Under the platform of a scissor lift, a slider runs on two size 30 profile rails, and this part carries those rails. They are 520 mm long and 28 mm wide, lie 110 mm apart between centres, and are held by M8 × 25 screws at 80 mm pitch that reach 11 mm past the rail. Above is the platform's 10 mm steel plate, with stiffening ribs 143 mm to each side of the rails' middle. The slider hangs from the rails and presses them upward with up to 14 kN, anywhere within 184 mm of mid-length. The rails must lie flat and parallel although the platform is a welded structure. Each lift has two such pairs of rails, so 200 a year.

Welding pulls a platform out of flat, and rails copy whatever they are screwed to. The bed is therefore a separate thickness of steel that can be machined after welding. It starts as a 15 mm S355 plate, laser-cut to 158 × 530 mm, and is welded under the platform plate, well clear of the ribs.

Then both rail seats are milled down to 12 mm in one set-up. That leaves a land 82 mm wide and 3 mm high between them. Its edges are the stops that the rails are pushed against, so they come out parallel without measuring.

Fourteen M8 threads follow the rails' pitch, and 12 mm of seat takes the 11 mm of screw. The 14 kN presses the bed against the platform, so its welds only have to hold it in place. The land has six 11 mm holes.

The part in FreeCAD (millimetres):

```python
"""Upper bed, drawn upside down: z = 0 lies against the platform, and the rail seats face up."""

import FreeCAD as App
import Part
from FreeCAD import Vector

BOTH = (-1, 1)
CLEAR = {3: 3.4, 4: 4.5, 5: 5.5, 6: 6.6, 8: 9, 10: 11, 12: 13.5, 16: 17.5, 20: 22}  # ISO 273


def grid(xs, ys):
    return [(x, y) for x in xs for y in ys]


HEAVY = 15  # the plate before its seats are milled
RAIL_L = 520
RAIL_W = 28
RAIL_HOLES = range(-240, 241, 80)
BED_T = 12
BED_EDGE = 24
BED_CLAMPS = (-200, 0, 200)
TOP_RAIL_U = 55


def holes(d, points):
    return [Part.makeCylinder(d / 2, HEAVY, Vector(x, y, 0)) for x, y in points]


def block(x0, x1, y0, y1, z0, z1):
    corner = Vector(min(x0, x1), min(y0, y1), min(z0, z1))
    return Part.makeBox(abs(x1 - x0), abs(y1 - y0), abs(z1 - z0), corner)


rail_u = TOP_RAIL_U
start = -RAIL_L / 2 - 5

land = rail_u - RAIL_W / 2
bed = block(-rail_u - BED_EDGE, rail_u + BED_EDGE, start, RAIL_L / 2 + 5, 0, HEAVY)
bed = bed.cut(holes(8, grid((-rail_u, rail_u), RAIL_HOLES)))
bed = bed.cut(holes(CLEAR[10], grid((17 - land, land - 17), BED_CLAMPS)))
for s in BOTH:
    bed = bed.cut(block(s * land, s * (rail_u + BED_EDGE), start, RAIL_L, BED_T, HEAVY))

result = bed.removeSplitter()
Part.show(result)
```
